Please design the long member of a trowelling robot's frame. Two of them, side by side, join the two tilting rotor heads; we need 40 a year.

Datum: mid-length, on the horizontal line of the head carriers' screws. The carriers bear on the inner side face. Their M8 threads are at ±291 and ±339 mm, and 8 mm locating pins go through at ±270 and ±360 mm, reamed with the carrier in place. The carriers also rest on the top face, 12.5 mm above datum. Stays bear on the underside, 12.5 mm below it, with M6 threads at ±190, ±440 and ±470 mm on the member's centre line. End plates are welded on at ±483.5 mm; cross members and posts are welded on between the heads. A cover leaves 27 mm of width from the inner face.

The worst vertical bending is 111 Nm at ±190 mm. Expect wet cement.

Bending with bolted and welded neighbours on three faces suits a square tube. The resting faces fix its height at 25 mm, and 25 mm of width fits the 27 mm available. I take 25 × 25 × 2 mm S355 tube, sawn to 967 mm and drilled in a jig, since it welds well and needs no milling.

Screws that squeezed both walls would crush the tube. So each head passes through a larger hole in the near wall and bears on the far one: 11 and 6.6 mm for M6 from above, 14 and 9 mm for M8 from outside.

The M6 holes at ±190 mm make the weakest section, because they cut the top and bottom walls. About 800 mm³ of section modulus remains there, so 111 Nm gives 140 MPa against a yield of 355. The M8 and pin holes lie at mid-height, where they cost little bending strength. The 8 mm pin holes go through both walls, so each pin is held twice.

Against wet cement the frame is painted after welding. But paint hardly reaches the tube's inside, and ten open head holes would let in slurry and water that the welded end plates keep there. Each member therefore gets push-in sealing plugs of EPDM, six for the 11 mm holes and four for the 14 mm ones, fitted once the screws are tight. Their heads are at most 18 mm across, to seal on the 19 mm flat between the tube's rounded corners, and at most 1.5 mm thick, so that the outer ones reach 26.5 mm from the inner face, within the cover's 27.

CAD program (FreeCAD, mm):

```python
"""Rail."""

import FreeCAD as App
import Part
from FreeCAD import Vector

ROTOR_X = 315  # each rotor from the middle
TUBE, TUBE_WALL, TUBE_R = 25, 2, 3
RAIL_END = 483.5
CROSS_X = 190
STAY_BOLTS = (440, 470)
CHEEK_BOLT = 24
CHEEK_DOWEL = 45
RAIL_PIN = 8
UP = Vector(0, 0, 1)
DOWN = Vector(0, 0, -1)
BACK = Vector(0, 1, 0)
FRONT = Vector(0, -1, 0)
CLEAR = {2.5: 2.9, 3: 3.4, 4: 4.5, 5: 5.5, 6: 6.6, 8: 9}


def bore(at, way, d, depth):
    """A hole from "at" along "way"."""
    return Part.makeCylinder(d / 2, depth, at, way)


def in_wall(places, side, d):
    """Holes in the tube's wall that looks toward "side"."""
    return [bore(Vector(x, 0, 0) + side * (TUBE / 2), side * -1, d, TUBE_WALL) for x in places]


def rounded_bar(size, radius, length):
    """A square bar along x, centred on the origin, with its long edges rounded."""
    bar = Part.makeBox(length, size, size, Vector(-length / 2, -size / 2, -size / 2))
    return bar.makeFillet(radius, [e for e in bar.Edges if e.Length > 2 * size])


# push-in EPDM plugs close these holes once the screws are tight
HEAD_HOLE = {6: 11, 8: 14}
STAY_SCREWS = [s * x for s in (-1, 1) for x in (CROSS_X, *STAY_BOLTS)]
CHEEK_SCREWS, CHEEK_DOWELS = ([s * ROTOR_X + i * x for s in (-1, 1) for i in (-1, 1)] for x in (CHEEK_BOLT, CHEEK_DOWEL))
RAIL_HOLES = (in_wall(STAY_SCREWS, UP, HEAD_HOLE[6]) + in_wall(STAY_SCREWS, DOWN, CLEAR[6])
              + in_wall(CHEEK_SCREWS, BACK, HEAD_HOLE[8]) + in_wall(CHEEK_SCREWS, FRONT, CLEAR[8]))
RAIL_PIN_HOLES = [bore(Vector(x, TUBE / 2, 0), FRONT, RAIL_PIN, TUBE) for x in CHEEK_DOWELS]
length = 2 * RAIL_END
bores = RAIL_HOLES + RAIL_PIN_HOLES

part = rounded_bar(TUBE, TUBE_R, length)
part = part.cut(rounded_bar(TUBE - 2 * TUBE_WALL, TUBE_R - TUBE_WALL, length))
part = part.cut(bores)

result = part.removeSplitter()
Part.show(result)
```
